The last link of a robot arm, between a hollow reducer and the tool. Hoses come out of the reducer's middle and must leave sideways before the tool. Distances run from the tool face back toward the arm.

- Tool face with the holes and inner pilot of ISO 9409-1: six M10 and a 10 mm dowel on 125, pilot 80; the dowel at 6 o'clock.
- Reducer face at 157 mm: spigot 162 down to 141, with its own O-ring at 149, then 154 down to 121; its rim is 194 across.
- The arm's end stands still behind this part: a ring 218 across, its face at 187, with a zero mark at 3 o'clock seen from the tool. This part turns in front of it and carries the matching mark.
- Twelve M8 threads in the reducer on 178; 6 mm dowel on the same circle, midway between two of them, at 9 o'clock seen from the tool.
- Fixed tube, 50 mm, ending at 108; shaft seal 50 × 72 × 8 between 110 and 118.
- Hose bundle up to 28 mm.
- Load 210 kg, centred 250 mm beyond the face and 200 off the axis.
- Dust and splashes.
- 300 a year.

This part is a cup for the reducer, a plate for the tool and an open cage between them. Sand casting in ductile iron makes all three at once, and a single core forms the inside and the windows.

Four windows, each 60 long and 68 wide with 16 mm corners, let the hoses out on whichever side suits the tool. Flash forms at their edges, where the core meets the mould, and sharp edges would chafe the hoses. So the edges have a 3 mm radius, inside and out, and the flash is ground down to it. The windows end 10 mm short of the cage's floor, to leave this rounding room beside the core's 5 mm corner; a 28 mm bundle still has twice its own width to leave by. The four posts left between them have about 600 mm² each and stand some 140 mm apart across the diagonal. At the windows' inner end the load bends the cage with at most 2,060 N × √(0.346² + 0.2²) m = 823 N m, or 823 / 0.14 / 600 = 10 MPa of pull in a post.

The tool plate is 28 thick, so the M10 threads can be 16 deep and stay blind. The cup is 214 across and reaches over the reducer's rim to cover the joint. Its twelve screws go in from the tool side, in counterbores beside the cage. Spigot, seal seat and tool pilot are turned from both ends after casting. The 162 bore must slide over the reducer's O-ring, whose 3 mm cord stands 0.7 mm out of its 2.3 mm groove. A lead-in of 0.5 mm a side, which does for the other bores, would nick the ring. This one is 2.5 mm long at 20° to the axis: it opens 2.5 × tan 20° = 0.9 mm a side and ends at 154.5, short of the ring.

The part in build123d (millimetres):

```python
"""Tool flange. The tool face is x = -335 and the arm lies toward +x; z is up, and +y is at 9 o'clock seen from the tool."""

import math
from functools import cache
from typing import NamedTuple
from build123d import *

X, Y, Z = Vector(1, 0, 0), Vector(0, 1, 0), Vector(0, 0, 1)
FLANGE_L = 335
STOCK = 3  # on the machined faces of castings
LEAD_IN = 0.5
PITCH = {3: 0.5, 4: 0.7, 5: 0.8, 6: 1, 8: 1.25, 10: 1.5, 12: 1.75, 16: 2, 20: 2.5, 24: 3}
CLEAR = {3: 3.4, 4: 4.5, 5: 5.5, 6: 6.6, 8: 9, 10: 11, 12: 13.5, 16: 17.5, 20: 22}
COUNTERBORE = {4: 8, 5: 10, 6: 11, 8: 15, 10: 18, 12: 20, 16: 26}
O_CORD, O_GROOVE_W, O_GROOVE_H = 3, 4, 2.3
RING_LEAD_IN = (2.5, 0.91)  # of a bore that slides over an O-ring, at 20 degrees: length, and width a side


class Reducer(NamedTuple):
    """Cycloidal reducer. The carrier's mounting face is z = 0, and the unit lies above it."""
    length: int
    carrier_d: int
    bore: int
    body_d: int
    body_from: int
    flange_d: int
    flange: tuple  # from, to: the link lies on the second face
    case_bolts: tuple  # count, circle, thread
    carrier_bolts: tuple
    bearing: int  # section of the two main bearings
    ratio: int
    rating: str
    kg: tuple  # case, carrier, input gear, each main bearing, seal


REDUCER_6 = Reducer(86, 142, 83, 162, 8, 194, (24, 50), (12, 178, 8), (10, 124, 8), 7, 29, "620 N m, peak 1,550 N m, tilting 1,400 N m, bore 55", (4.4, 4.8, 1.8, 0.17, 0.02))
CASE_6_TAIL = (154, 66)  # behind its O-ring the case of reducer 6 steps in, clear of the flange's counterbores: diameter, from
CLOCKING = {"case": {1: (10, 412, -45), 2: (10, 303, 0), 3: (10, 303, 0), 4: (8, 214, 0), 5: (8, 208, 0), 6: (6, 178, 0)},
            "carrier": {1: (12, 316, 170), 2: (12, 216, 0), 3: (12, 216, 0), 4: (10, 140, 0), 5: (6, 104, 0), 6: (6, 124, 0)}}
HOLLOW_BORE = 58  # through the reducer's input gear
MARK = (22, 4, 1.5)  # zero marks: length, width, depth
CARRIER_6_X = -128
SEAL_6 = (50, 72, 8)
CUP_R, CAGE_R, CUP_X, CAGE_X = 107, (80, 73), (-150, -192), -226
CAGE_WINDOW, CAGE_WALL, TOOL_FACE_T = (-269, 60, 68, 16), 15, 28  # x, length, width, corner
CAGE_FLOOR_X, WINDOW_EDGE_R = -229, 3  # the windows end short of the floor, so that their edges can be rounded all round
TOOL_PCD, TOOL_PILOT, TOOL_DOWEL = 125, 80, 10  # ISO 9409-1-125-6-M10


def facing(at, way, x_dir=None):
    """The plane at a point whose normal is way."""
    return Plane(origin=at, x_dir=x_dir or (Y if abs(way.X) > 0.9 else X - way * way.X), z_dir=way)


def bolt_circle(at, way, count, pcd, start=0, x_dir=None):
    plane = facing(at, way, x_dir)
    return [plane.from_local_coords((X * pcd / 2).rotate(Axis.Z, start + 360 * k / count)) for k in range(count)]


def outline(points):
    """A polygon; a third number rounds that corner, or bevels it if it is negative."""
    with BuildSketch() as sketch:
        Polygon(*[p[:2] for p in points], align=None)
        for u, v, r in [p for p in points if len(p) > 2]:
            (fillet if r > 0 else chamfer)(sketch.vertices().sort_by_distance((u, v, 0))[0], abs(r))
    return sketch.sketch


def spin(profile, plane=Plane.XY, mode=Mode.ADD):
    """Revolves an (r, z) profile about the plane's normal."""
    revolve(Plane(plane.origin, plane.x_dir, -plane.y_dir) * outline(profile), Axis(plane.origin, plane.z_dir), mode=mode)


class Seat(NamedTuple):
    """A round seat: at is the middle of its floor. Inside cored there is nothing to cut."""
    name: str
    way: Vector
    at: Vector
    d: float
    high: float
    cored: float = 0
    fit: float = 0  # a bore that locates: the height of its mouth, which has a lead-in
    lead: tuple = (LEAD_IN, LEAD_IN)  # of that lead-in: length, and width a side


class Flat(NamedTuple):
    """A flat face or slot, w by h with corners of radius r: at is its middle."""
    name: str
    way: Vector
    at: Vector
    w: float
    h: float
    high: float = STOCK + 1
    r: float = 10


class Collar(NamedTuple):
    """A shoulder round a spigot of diameter d: at is the middle of the shoulder's plane."""
    name: str
    way: Vector
    at: Vector
    d: float
    high: float
    outer: float


class Groove(NamedTuple):
    """A groove in a face for an O-ring of this bore."""
    name: str
    way: Vector
    at: Vector
    bore: float


class Holes(NamedTuple):
    """Holes whose mouths lie at the points. kind: plain (through), tap, tap through, ream (through), dowel or spot (flat floor)."""
    name: str
    way: Vector
    points: list
    kind: str
    d: float
    depth: float
    over: float = 0.5  # metal or air above the mouth that the tool passes
    pitch: float = 0

    @property
    def lead(self):
        return self.pitch or PITCH[self.d]

    @property
    def drill(self):
        if self.kind.startswith("tap"):
            return round(self.d - self.lead + 0.01, 1)
        return self.d - (0.3 if self.d <= 13 else 0.5) if self.kind in ("ream", "dowel") else self.d

    @property
    def drilled(self):
        """Depth of the drill's full diameter."""
        return self.depth + (3 * self.lead if self.kind == "tap" else 2 if self.kind == "dowel" else 0)


def machine(features):
    """Cuts the features from the piece that is being built."""
    cutters = []
    for f in features:
        with BuildPart(mode=Mode.PRIVATE) as cut:
            if isinstance(f, Flat):
                with BuildSketch():
                    SlotOverall(max(f.w, f.h), 2 * f.r, rotation=90 * (f.h > f.w)) if min(f.w, f.h) == 2 * f.r else RectangleRounded(f.w, f.h, f.r)
                extrude(amount=f.high)
            elif isinstance(f, Groove):
                r = (f.bore + O_CORD - O_GROOVE_W) / 2
                spin([(r, -O_GROOVE_H), (r + O_GROOVE_W, -O_GROOVE_H), (r + O_GROOVE_W, 0.5), (r, 0.5)])
            elif isinstance(f, Collar):
                spin([(f.d / 2, 0), (f.outer / 2, 0), (f.outer / 2, f.high), (f.d / 2, f.high)])
            elif isinstance(f, Seat):
                r = f.d / 2
                wall = [(r, f.fit - f.lead[0]), (r + f.lead[1] * (1 + 0.2 / f.lead[0]), f.fit + 0.2), (0, f.fit + 0.2)] if f.fit else [(r, f.high), (0, f.high)]
                spin([(0, 0), (r, 0), *wall])
            else:
                r, core = f.d / 2, f.drill / 2
                floor = f.depth if f.kind == "tap" else f.drilled  # a thread is drawn to its full depth, without the drill's run-out
                point = [(core, -f.depth), *[(core, -floor)] * (floor > f.depth), (0, -floor - core * math.tan(math.radians(20)))]
                spin([(0, f.over), (r, f.over), (r, -f.depth), *(point if f.kind in ("tap", "dowel") else [(0, -f.depth)])][::-1])
        cutters.append([facing(p, f.way).location * cut.part.solid() for p in (f.points if isinstance(f, Holes) else [f.at])])
    for copies in cutters:
        add(copies, mode=Mode.SUBTRACT, clean=False)


def screw_holes(name, way, seats, m, grip, sunk=0):
    """Clearance holes under screw heads that bear at the points, with counterbores if they are sunk."""
    holes = [Holes(name, way, seats, "plain", CLEAR[m], grip + 1, sunk + 0.5)]
    return holes + [Holes(name + ", counterbores", way, [p + way * sunk for p in seats], "spot", COUNTERBORE[m], sunk)] if sunk else holes


def case_bolts(reducer, at, way):
    return bolt_circle(at, way, *reducer.case_bolts[:2], 180 / reducer.case_bolts[0])


def dowel_hole(part, n, at, way, x_dir=None):
    """The hole in a link for the dowel that clocks the case or carrier of reducer n."""
    d, pcd, angle = CLOCKING[part][n]
    return Holes(f"{part} {n} dowel", way, bolt_circle(at, way, 1, pcd, angle, x_dir), "dowel", d, d)


CARRIER_6_AT = X * CARRIER_6_X
CASE_6_AT = CARRIER_6_AT - X * REDUCER_6.flange[1]
CUP_SEAT, CUP_FLOOR = CASE_6_AT - X * 22, CARRIER_6_AT - X * (REDUCER_6.length + 2)
TOOL_AT, FLANGE_THROAT = X * -FLANGE_L, HOLLOW_BORE + 1
CUP_STEP = CARRIER_6_AT - X * (CASE_6_TAIL[1] + 1)


@cache
def flange_casting():
    x, length, width, r = CAGE_WINDOW
    inner, tail = CAGE_R[1] - CAGE_WALL, CASE_6_TAIL[0] / 2 - STOCK
    seam = Y.rotate(Axis.X, 38)  # where the round faces close: in a post, clear of the windows' edges and the counterbores
    with BuildPart() as casting:
        spin([(TOOL_PILOT / 2 - STOCK, -FLANGE_L - STOCK), (CAGE_R[1], -FLANGE_L - STOCK, 8), (CAGE_R[0], CAGE_X - 2, 20), (CUP_R, CUP_X[1], 12), (CUP_R, CUP_X[0] + STOCK),
              (REDUCER_6.flange_d / 2 - 2, CUP_X[0] + STOCK), (REDUCER_6.flange_d / 2 - 2, CASE_6_AT.X + STOCK), (REDUCER_6.body_d / 2 - STOCK, CASE_6_AT.X + STOCK),
              (tail, CUP_STEP.X + STOCK), (tail, CUP_FLOOR.X + STOCK), (FLANGE_THROAT / 2, CUP_FLOOR.X + STOCK), (FLANGE_THROAT / 2, CAGE_FLOOR_X), (inner + 6, CAGE_FLOOR_X, 5),
              (inner, TOOL_FACE_T - FLANGE_L, 5), (TOOL_PILOT / 2 - STOCK, TOOL_FACE_T - FLANGE_L)], facing(Vector(), X, seam))
        for way in (Y, Z):
            with BuildSketch(facing(X * x, way)):
                RectangleRounded(length, width, r)
            extrude(amount=CUP_R, both=True, mode=Mode.SUBTRACT)
        # The windows' edges, inside and out, are the only curved ones along this length; the hoses rub on them.
        fillet([e for e in casting.edges() if e.geom_type != GeomType.LINE and abs(e.center().X - x) < length / 2 + 1], WINDOW_EDGE_R)
    return casting.part


FLANGE_CUTS = [
    Seat("rim", X, X * CUP_X[0], 2 * CUP_R + 6, STOCK + 1, REDUCER_6.flange_d - 4),
    Seat("case face", X, CASE_6_AT, REDUCER_6.flange_d + 2, CUP_X[0] - CASE_6_AT.X + 0.5, REDUCER_6.body_d - 2 * STOCK),
    Seat("case spigot", X, CUP_STEP, REDUCER_6.body_d, CASE_6_AT.X - CUP_STEP.X, CASE_6_TAIL[0] - 2 * STOCK, fit=CASE_6_AT.X - CUP_STEP.X, lead=RING_LEAD_IN),
    Seat("case room", X, CUP_FLOOR, CASE_6_TAIL[0] + 1, CUP_STEP.X - CUP_FLOOR.X, FLANGE_THROAT),
    Seat("seal seat", X, CUP_FLOOR - X * (SEAL_6[2] + 1), SEAL_6[1], SEAL_6[2] + 1, FLANGE_THROAT, fit=SEAL_6[2] + 1),
    Seat("tool face", -X, TOOL_AT, 2 * CAGE_R[1] + 6, STOCK + 1, TOOL_PILOT - 2 * STOCK),
    Seat("tool pilot", -X, TOOL_AT + X * 8, TOOL_PILOT, 8, TOOL_PILOT - 2 * STOCK, fit=8),
    Holes("tool threads", -X, bolt_circle(TOOL_AT, -X, 6, TOOL_PCD), "tap", 10, 16),
    Holes("tool dowel", -X, bolt_circle(TOOL_AT, -X, 1, TOOL_PCD, 90), "dowel", TOOL_DOWEL, 12),
    *screw_holes("case holes", -X, case_bolts(REDUCER_6, CUP_SEAT, -X), 8, CASE_6_AT.X - CUP_SEAT.X + 4, 30),
    dowel_hole("case", 6, CASE_6_AT, X),
    Flat("zero mark", -Y, Vector(CUP_X[0] - MARK[0] / 2 + 2, MARK[2] - CUP_R, 0), MARK[0] + 4, MARK[1], 3, MARK[1] / 2),
]

with BuildPart() as flange:
    add(flange_casting())
    machine(FLANGE_CUTS)

result = flange.part
```
